The spine of a vertical axis bolts to a crosswise carriage and holds a 12 mm guide rail true to a ball screw. From the middle of its lower rear edge (x forward negative, y sideways, z up), the carriage offers M5 screws at y ±14 and 5 mm dowels at y 0, z 6 and 125. A foot 28 mm high joins in front at x −10, with M4 at y ±21, z 14 and dowels at y ±10, z 16; a top plate rests at z 218, with M5 at y −28, −6 and 24 and dowels at y ±15, all at x −5. The rail, 175 mm long from z 42, is centred on y −21 with its seat at x −9 and M3 every 25 mm from z 54.5. Side covers at y ±36.8 need M3 at x −5, z 13 and 120. Head and tooling weigh 88 N, 112 mm in front; screw thrust peaks at 180 N, at x −26.5. Make 300 a year.

Rail and both screw bearings must agree, so one milled 6061 plate, 10 mm thick, locates all three. The rail lies in a groove 1 mm deep and 13 wide, pushed against the inner wall at y −15; the spare millimetre is on the other side. The groove runs out at the top, so the cutter leaves no corner there.

Foot and carriage each locate on a reamed hole and a slot, which hold position without fighting over pitch. The top plate's two dowels are pressed into the upper edge. The foot's screws are sunk 4.5 mm from behind, clear of the carriage.

Above the carriage's upper screws the plate stands free. With the head up and the screw at peak thrust it bends under 180 × 107 = 19,260 N mm. Through those screws' holes the section is about 910 mm³, which gives 21 MPa.

The model, in CadQuery:

```python
"""Z back plate."""

import math
import cadquery as cq

BOTH = (1, -1)
PITCH = {3: 0.5, 4: 0.7, 5: 0.8, 6: 1, 8: 1.25}  # ISO 261
CLEARANCE = {3: 3.4, 4: 4.5, 5: 5.5, 6: 6.6, 8: 9}  # ISO 273
COUNTERBORE = {3: 6.5, 4: 8, 5: 10, 6: 11}
DRILL_POINT = 118
DOWEL_TIGHT = 4.98
DOWEL_SLIP = 5.03
DOWEL_IN = 7  # how deep the top plate's dowels are pressed in
LIGHT = 1.2


def grid(xs, ys):
    return [(x, y) for x in xs for y in ys]


def row(middle, pitch, count):
    return [middle + (k - (count - 1) / 2) * pitch for k in range(count)]


def about(width, middle=0):
    return middle - width / 2, middle + width / 2


RAILS = {15: dict(high=10, waist=12.6, pitch=40, top=16, gap=4, wide=32, across=25),
         12: dict(high=8, waist=10, pitch=25, top=13, gap=3, wide=27, across=20)}  # miniature profile rails
CARRIAGE_H = 131
Z_W = 76
Z_IN = Z_W - 2 * LIGHT
Z_PLATE_T, Z_FOOT_H, Z_TOP = 10, 28, (218, 234)
Z_MOUNT_Z = (6, CARRIAGE_H - 6)
Z_MOUNT_SCREWS, Z_FOOT_SCREWS, Z_TOP_SCREWS = grid(about(28), Z_MOUNT_Z), grid(about(42), [14]), (-28, -6, 24)
Z_FOOT_DOWELS, Z_TOP_DOWELS = grid((10, -10), [16]), grid([-Z_PLATE_T / 2], (15, -15))
Z_RAIL_SEAT = 1 - Z_PLATE_T
Z_RAIL_Y = -21
Z_RAIL_L = 175
Z_RAIL_MID = 129.5
Z_SIDE_SCREWS = [(-27, 4.5), (-5, 13), (-5, 120), (-13, 227)]


def drilled(plane, points, *steps):
    """Blind holes down from a plane; each step is (diameter, depth), the last one ends in a drill point."""
    section, top = [(0, 0)], 0
    for size, bottom in steps:
        section += [(size / 2, -top), (size / 2, -bottom)]
        top = bottom
    point = steps[-1][0] / 2 / math.tan(math.radians(DRILL_POINT / 2))
    section.append((0, -top - point))
    tool = cq.Workplane("XZ").polyline(section).close().revolve(360, (0, 0), (0, 1)).val()
    return cq.Workplane(plane).pushPoints(points).eachpoint(lambda loc: tool.moved(loc), True)


def tapped(plane, size, points, depth, runout=3):
    pitch = PITCH[size]
    return drilled(plane, points, (size, depth), (round(size - pitch + 0.01, 1), depth + runout * pitch))


def pinned(plane, points):
    """Blind holes that the top plate's dowels are pressed into."""
    return drilled(plane, points, (DOWEL_TIGHT, DOWEL_IN + 0.5))


def rail_holes(size, length, middle=0):
    pitch = RAILS[size]["pitch"]
    return row(middle, pitch, int((length - 12) // pitch) + 1)


rail_pocket = (
    cq.Workplane("YZ", origin=(-Z_PLATE_T, 0, 0))
    .moveTo(Z_RAIL_Y - 0.5, (Z_FOOT_H + 6 + Z_TOP[1]) / 2)
    .rect(13, Z_TOP[1] - Z_FOOT_H - 6)
    .extrude(Z_RAIL_SEAT + Z_PLATE_T)
    .edges("|X")
    .fillet(5.5)
)

# the second dowel of a pair stands in a slot that points to the first
p = (
    cq.Workplane("YZ")
    .moveTo(0, Z_TOP[0] / 2)
    .rect(Z_IN, Z_TOP[0])
    .extrude(-Z_PLATE_T)
    .pushPoints([(0, Z_MOUNT_Z[1])])
    .slot2D(2 + DOWEL_SLIP, DOWEL_SLIP, 90)
    .cutThruAll()
    .pushPoints(Z_FOOT_DOWELS[1:])
    .slot2D(2 + DOWEL_SLIP, DOWEL_SLIP)
    .cutThruAll()
    .cut(rail_pocket)  # the rail lies against its inner wall
    .pushPoints(Z_FOOT_DOWELS[:1] + [(0, Z_MOUNT_Z[0])])
    .hole(DOWEL_SLIP)
    .pushPoints(grid([Z_RAIL_Y], rail_holes(12, Z_RAIL_L, Z_RAIL_MID)))
    .hole(3)
    .pushPoints(Z_MOUNT_SCREWS)
    .hole(5)
    .pushPoints(Z_FOOT_SCREWS)
    .cboreHole(CLEARANCE[4], COUNTERBORE[4], 4.5)
)

top = cq.Plane(origin=(0, 0, Z_TOP[0]), xDir=(1, 0, 0), normal=(0, 0, 1))
p = p.cut(pinned(top, Z_TOP_DOWELS))
p = p.cut(tapped(top, 5, grid([-Z_PLATE_T / 2], Z_TOP_SCREWS), 11, runout=2))

for s in BOTH:
    side = cq.Plane(origin=(0, s * Z_IN / 2, 0), xDir=(-s, 0, 0), normal=(0, s, 0))
    p = p.cut(tapped(side, 3, [(-s * x, z) for x, z in Z_SIDE_SCREWS[1:3]], 6))

result = p
```
